Between the two hinge plates of a hand truck's folding handle runs a 20 mm steel rod that turns with the handle. This part covers it and protects a 2.2 mm cable that lies in loose turns round a 15 mm neck of the rod, 132 to 167 mm left of the middle. The hinge plates have round recesses, 27.2 mm across, whose floors are 344 mm apart. The cable leaves towards the front, 138 mm left of the middle, through a grommet made for an 8 mm hole in a 2 mm wall. The part stays still while the rod turns. People will also grab it to lift the 35 kg truck, so it should take 350 N in the middle. Used in rain; 1,000 a year.

The recesses call for a 27 mm tube. A 2 mm wall suits the grommet and leaves a 23 mm bore: 1.5 mm clear all round the rod, and 4 mm round its neck, where the 2.2 mm cable can shift as the handle turns.

As a lifting bar it sees at most 350 × 343 / 4 = 30 N m. Over a section modulus of 915 mm³ that is 33 MPa, so 6063-T6 is strong enough.

This is a standard kind of extruded tube, so the work is a saw cut and one drilled hole. Order it no more than 27.1 mm outside: extruded tube can come out 0.2 mm or more over size, and then it won't enter the recesses. I cut it to 343 mm, 1 mm less than the recesses allow, so it isn't squeezed when the hinge plates are bolted on. The 8 mm hole goes through the front wall only. Paint protects it, except on the last 2 mm at each end, which stay bare to fit the recesses.

Its round ends alone would let it turn in a lifting hand and drag the cable along. So the left end must be glued into its hinge plate's recess with epoxy, with the hole facing the front. The right end stays free.

CAD program (build123d, mm):

```python
"""Cross tube: z runs along it to the right, from its middle, and x to the front."""

from build123d import *

LOW = (Align.CENTER, Align.CENTER, Align.MIN)
POST_OUT = 170
ROD_FLOAT = 0.5
CROSS_OUTLET_Y = 138
CROSS_HOLE = 8
CROSS_D, CROSS_WALL, CROSS_SEAT = 27, 2, 2
CROSS_HALF = POST_OUT + CROSS_SEAT - ROD_FLOAT


def at(x, y, z, way, x_dir=None):
    """A place whose z points along way."""
    return Location(Plane((x, y, z), x_dir=x_dir, z_dir=way))


with BuildPart() as tube:
    Cylinder(CROSS_D / 2, 2 * CROSS_HALF)
    Cylinder(CROSS_D / 2 - CROSS_WALL, 2 * CROSS_HALF, mode=Mode.SUBTRACT)
    with Locations(at(0, 0, -CROSS_OUTLET_Y, (1, 0, 0))):
        Cylinder(CROSS_HOLE / 2, CROSS_D, align=LOW, mode=Mode.SUBTRACT)

result = tube.part
```
